A 150 g camera case tilts by ±90 degrees on a motor at one side and a 6800 ball bearing (10 × 19 × 5 mm) at the other. Design the journal that joins the case to that bearing and lets two leads, 2 mm and 1 mm thick, through along the axis. The nylon wall of the case has an 8.2 mm hole on the axis and four pilot holes on a 15.6 mm circle for 2.2 mm screws with heads 4.2 mm across and 1.8 mm high. The bearing's near face is 4.5 mm from the wall, and its housing begins at 4 mm. The arm that holds this housing surrounds the journal's foot from 1 mm on, with a 21 mm bore. A slit silicone bush for a 6 mm hole grips the leads inside the journal, and its flange keeps the bearing on. The bearing must slide off by hand for repairs. One goes into each of 100 gimbals a year.

The weight is slight, about 0.7 N at this side. What matters is that journal and pilot run true to each other, so both are turned on one axis. Aluminium 6061 keeps it light and wears better under a sliding bearing than nylon would.

The journal is 9.99 mm across and 5 mm long, a slip fit for the 10 mm bearing. A 6 mm bore takes the bush with both leads and leaves a 2 mm wall. An 8 mm pilot, 2 mm long, centres the stub in the case.

The screw heads settle the rest. On the 15.6 mm circle they reach from 5.7 to 9.9 mm radius, so the flange is 20 mm across and the collar behind the bearing 11.2 mm. The flange turns in the arm's 21 mm bore with 0.5 mm to spare all round. With a 1.5 mm flange the heads end 3.3 mm from the wall, below the bearing's housing. The collar touches only the inner ring.

The model, in build123d:

```python
"""Pitch stub. Hollow journal of the idler bearing"""

import math
from build123d import *

M2_CLEAR = 2.4
LEAD_IN = 0.3
CASE_WALL = 2
STUB_D, STUB_BORE, STUB_PILOT, STUB_FLANGE, STUB_FLANGE_T, STUB_SHOULDER, STUB_CIRCLE = 10, 6, 8, 20, 1.5, 4.5, 15.6
BEARING_W = 5
JOURNAL = STUB_D - 0.01
STUB_COLLAR = 11.2
cos, sin = (lambda a: math.cos(math.radians(a))), (lambda a: math.sin(math.radians(a)))


def polar(radius, angle):
    return radius * cos(angle), radius * sin(angle)


def bolt_circle(diameter, start=45):
    return [polar(diameter / 2, start + 90 * k) for k in range(4)]


def outline(points):
    """A face within these corners, whichever way they run."""
    area = sum(a[0] * b[1] - b[0] * a[1] for a, b in zip(points, [*points[1:], points[0]]))
    return Face(Wire.make_polygon(points if area > 0 else points[::-1]))


def stub_profile():
    """(r, z) from the pilot to the end of the journal; z = 0 lies on the camera case."""
    end = STUB_SHOULDER + BEARING_W
    return [(STUB_PILOT / 2 - LEAD_IN, -CASE_WALL), (STUB_PILOT / 2, LEAD_IN - CASE_WALL), (STUB_PILOT / 2, 0), (STUB_FLANGE / 2, 0), (STUB_FLANGE / 2, STUB_FLANGE_T), (STUB_COLLAR / 2, STUB_FLANGE_T), (STUB_COLLAR / 2, STUB_SHOULDER),
            (JOURNAL / 2, STUB_SHOULDER), (JOURNAL / 2, end - LEAD_IN), (JOURNAL / 2 - LEAD_IN, end)]


profile = stub_profile()
with BuildPart() as stub:
    with BuildSketch(Plane.XZ):
        add(outline([*profile, (STUB_BORE / 2, profile[-1][1]), (STUB_BORE / 2, profile[0][1])]))
    revolve(axis=Axis.Z)
    with Locations(*bolt_circle(STUB_CIRCLE, 0)):
        Hole(M2_CLEAR / 2)

result = stub.part
```
